Emergency stop button of a robotic mower, found and hit without looking. Datum: floor of its well, midway between two guides; x forward, z up.

- Guides: 6.7 mm bores at y ±40, from the floor down to z -4.5.
- Under them a magnet carrier is fixed to the button with two 2.9 mm screws. Its magnets at y ±50 must fall 5 mm, or at least 4 mm if only one edge is pressed, to switch their sensors.
- Two springs, 9 mm in diameter and 15 mm high at rest, stand on the floor round the guides: 3 N each, 6.5 N when pressed.
- Well: front wall at x 18.8, sides at y ±61.5, back wall at x -27. Beyond y ±40 a lid begins at x -18; from there its edge runs inward and back at 45 degrees.
- The surface around climbs from z 23 at the front wall to z 31 at the back wall, and lies 5 mm lower at the sides.
- Blows up to 150 N; sun, rain, grass dust.
- 50,000 a year.

The button fills its well, about 44 × 121 mm, and its middle rises about 6 mm above the surface around, so a flat hand finds it. It is moulded in red ASA, coloured through, which keeps its colour outdoors without paint.

It is a hollow cap with 2 mm walls. Two stems at y ±40 run in the guides and take the carrier's screws. Small ribs across the stems sit on the springs at z 15.

A press on one edge tilts the button. The end stops are therefore ribs at y 50 to 56.5, in line with the magnets, and end at z 5. The skirt ends at z 7, so it stays off the floor. The carrier's other end hangs on its guide, 45 mm from the middle, so the magnet at the pressed end falls 5 × 95 / 101.5 = 4.7 mm, which is enough. If one rib takes all of 150 N, its 6.5 × 1 mm tip sees 23 MPa, which ASA stands. Nor does the rib buckle: the skirt's inner face lies at y 55.7 there, so the rib's outer edge is joined to the skirt. The rest, 5.8 mm wide and 1.23 mm thick at half its height, bears 0.43 × π² × 2300 / (12 × 0.86) × (1.23 / 5.8)² = 43 MPa, or 34 MPa when hot sun has made the ASA a fifth softer, and sees 18 MPa. The chamfered foot clears the rounded corner of the well.

The model, in build123d:

```python
"""Stop key, in the mower's coordinates: the brief's datum lies at x = -45, y = 0, z = 206."""

import functools
import math
from build123d import *

THIN_WALL = 2
RIB = 1.8
DRAFT = 1
LOW_DRAFT = 0.75
FULL = 999  # a corner radius as large as its edges allow
CREASE = 15  # faces that meet at more degrees than this form a corner
SMALL_BOSS = 6
SMALL_PILOT = 2.3
CROWN_X, CROWN_HALF = (190, -385), 135
CROWN_HEIGHT, CROWN_FALL = (125, 213, 250, 243, 251.5, 226), (19, 14, 12, 14, 15, 18)
KEY_FLOOR_Z = 206
KEY_PLAN = [(-27.2, 10, FULL), (-29, 60.5, 29), (-62, 60.5, 2), (-62, 38, 3), (-71.3, 28, 3)]
KEY_HUMP = {227: [(-18, 36, 7), (-58, 46, 3), (-70, 27, 3)], 245: [(-30, 9, 4), (-60, 20, 3), (-68.5, 18, 3)]}
KEY_FACE = [(-20, 223.5), (-34, 236.5), (-75, 245.5)]
KEY_X = -45
KEY_STEM_Y = 40
KEY_TRAVEL = 5
KEY_SEAT_Z = 221
KEY_YOKE_Z = 201.5
KEY_CHAMFER = 0.7  # the key's foot clears the fillet of its well
KEY_STOP_Y, KEY_STOP_Z, KEY_STOP_ROOT = (50, 56.5), KEY_FLOOR_Z + KEY_TRAVEL, 229.5
KEY_FOOT_Z = KEY_STOP_Z + 2  # the skirt of a tilted key stays off the floor


def slope(degrees):
    return math.tan(math.radians(degrees))


def both(half):
    """A plan from its left half, nose to tail."""
    return [*half, *((x, -y, *rest) for x, y, *rest in reversed(half) if y)]


def rect(x0, x1, y0, y1, r=0):
    return [(x0, y0, r), (x1, y0, r), (x1, y1, r), (x0, y1, r)]


def outline(corners, grow=0, z=0):
    """The closed sketch through corners (x, y, radius) at height z, set outward by grow."""
    points, count = [Vector(c[0], c[1], z) for c in corners], len(corners)
    sense = math.copysign(1, sum(a.X * b.Y - b.X * a.Y for a, b in zip(points, points[1:] + points[:1])))
    sides = [points[(k + 1) % count] - points[k] for k in range(count)]
    ways = [side.normalized() for side in sides]
    turns = [math.atan2(ways[k - 1].cross(ways[k]).Z, ways[k - 1].dot(ways[k])) for k in range(count)]
    wanted = [min((c[2] if len(c) > 2 else 0) * abs(math.tan(turns[k] / 2)), sides[k].length, sides[k - 1].length) for k, c in enumerate(corners)]
    fits = [min(1, 0.96 * sides[k].length / max(wanted[k] + wanted[(k + 1) % count], 1e-6)) for k in range(count)]
    arcs = []
    for k, point in enumerate(points):
        before, after, half = ways[k - 1], ways[k], abs(math.tan(turns[k] / 2))
        out = [Vector(w.Y, -w.X) * sense for w in (before, after)]
        corner = point + (out[0] + out[1]) * (grow / (1 + out[0].dot(out[1])))
        reach = wanted[k] and max(wanted[k] * min(fits[k], fits[k - 1]) + grow * sense * math.tan(turns[k] / 2), 0.3 * half)
        arcs.append((corner - before * reach, corner + after * reach, before, reach))
    edges = []
    for k, (start, end, way, reach) in enumerate(arcs):
        if reach:
            edges.append(Edge.make_tangent_arc(start, way, end))
        edges.append(Edge.make_line(end, arcs[(k + 1) % count][0]))
    return Wire(edges)


def stack(plan, *levels):
    """A ruled loft of a plan through levels (z, grow), or (z, grow, a plan of its own)."""
    return Solid.make_loft([outline(own[0] if own else plan, grow, z) for z, grow, *own in levels], ruled=True)


def prism(plan, z0, z1, grow=0):
    return Solid.extrude(Face(outline(plan, grow, z0)), (0, 0, z1 - z0))


def drafted(plan, tip, root, grow=0, at=None, draft=DRAFT):
    """An extrusion that widens from tip to root, and has the plan's size at the height at (the tip's, if not given)."""
    rate = math.copysign(slope(draft), root - tip)
    return stack(plan, *((z, grow + rate * (z - (tip if at is None else at))) for z in (tip, root)))


def spun(profile, x=0, y=0):
    """A revolve of the corners (r, z, radius) about the upright through x, y."""
    return Pos(x, y) * Solid.revolve(Plane.XZ * Face(outline(profile)), 360, Axis.Z)


def post(x, y, d, tip, root, draft=LOW_DRAFT):
    """A boss, or a cored hole, that is d across at its tip."""
    return spun([(0, tip), (d / 2, tip), (d / 2 + slope(draft) * abs(root - tip), root), (0, root)], x, y)


def pilot(x, y, d, mouth, end):
    """The cored hole for a tapping screw: d across where the thread bites, 4 mm in."""
    return post(x, y, d - 2 * slope(LOW_DRAFT) * (abs(end - mouth) - 4), end, mouth + math.copysign(1, mouth - end))


def rib(a, b, tip, root, t=RIB):
    length, angle = math.dist(a, b), math.degrees(math.atan2(b[1] - a[1], b[0] - a[0]))
    return Pos(*a) * Rot(Z=angle) * drafted(rect(0, length, -t / 2, t / 2), tip, root, draft=LOW_DRAFT)


def put(*solids):
    add(list(solids), clean=False)


def cut(*solids):
    add(list(solids), clean=False, mode=Mode.SUBTRACT)


def common(a, b):
    return Compound([s for part in a.solids() for s in (part.intersect(b) or ShapeList()).solids()])


def blunt(plan, least):
    """A plan whose corners have at least that radius, so that a fillet can run round them."""
    return [(x, y, max(radius, least)) for x, y, radius in plan]


def sharp_edges(shape, where, inside):
    """A shape's inside corners, or its outside edges, whose middles pass the test where."""
    sides, found = {}, []
    for face in shape.faces():
        for edge in face.edges():
            sides.setdefault(edge, []).append(face)
    for edge, faces in sides.items():
        if len(faces) == 2 and where(middle := edge @ 0.5):
            a, b = (face.normal_at(middle) for face in faces)
            if a.get_angle(b) > CREASE and (a.cross(b).dot(edge % 0.5) < 0) == inside:
                found.append(edge)
    return found


def rounded(body, radius, where):
    """A body, or the room in one, with those of its edges rounded."""
    return body.solid().fillet(radius, sharp_edges(body, where, inside=False))


ALONG_Y = Plane.XZ.location  # a sketch in (x, z), extruded along -y


@functools.cache
def under_crown(lift):
    """All that lies under the crown, raised by lift."""
    step = (CROWN_X[1] - CROWN_X[0]) / (len(CROWN_HEIGHT) - 1)
    grid = [[(CROWN_X[0] + k * step, side * CROWN_HALF, h + lift + (1 - 2 * abs(side)) * fall * (CROWN_HALF / 100) ** 2) for side in (-1, 0, 1)]
            for k, (h, fall) in enumerate(zip(CROWN_HEIGHT, CROWN_FALL))]
    return Solid.extrude(Face.make_bezier_surface(grid), (0, 0, -200))


def key_body(inset):
    """The stop key with its raised middle, inset under its face."""
    foot = KEY_FOOT_Z - bool(inset)
    plan = stack(both(blunt(KEY_PLAN, 2 * inset)), *([(foot, -inset)] if inset else [(foot, -KEY_CHAMFER), (foot + KEY_CHAMFER, 0)]), (250, -inset - slope(LOW_DRAFT) * (250 - foot)))
    hump = common(stack(None, *((z - inset, -inset * 0.7, both(blunt(own, 2 * inset))) for z, own in KEY_HUMP.items())), ALONG_Y * prism([*((x, z - inset) for x, z in KEY_FACE), (-75, 220), (-20, 220)], -50, 50))
    return common(under_crown(4.6 - inset).fuse(hump), plan)


with BuildPart() as key:
    put(key_body(0))
    cut(rounded(key_body(THIN_WALL), THIN_WALL / 2, lambda p: p.Z > KEY_SEAT_Z))
    for y in (KEY_STEM_Y, -KEY_STEM_Y):  # stems with spring seats
        put(post(KEY_X, y, SMALL_BOSS - 0.2, KEY_YOKE_Z, 231), rib((KEY_X - 5, y), (KEY_X + 5, y), KEY_SEAT_Z, 231, 1.4))
        cut(pilot(KEY_X, y, SMALL_PILOT, KEY_YOKE_Z, 226))
    for s in (1, -1):  # end stops in line with stems and magnets, so that a press on an edge gives nearly the whole travel
        put(rib(*((KEY_X, s * y) for y in KEY_STOP_Y), KEY_STOP_Z, KEY_STOP_ROOT, 1))

result = key.part
```
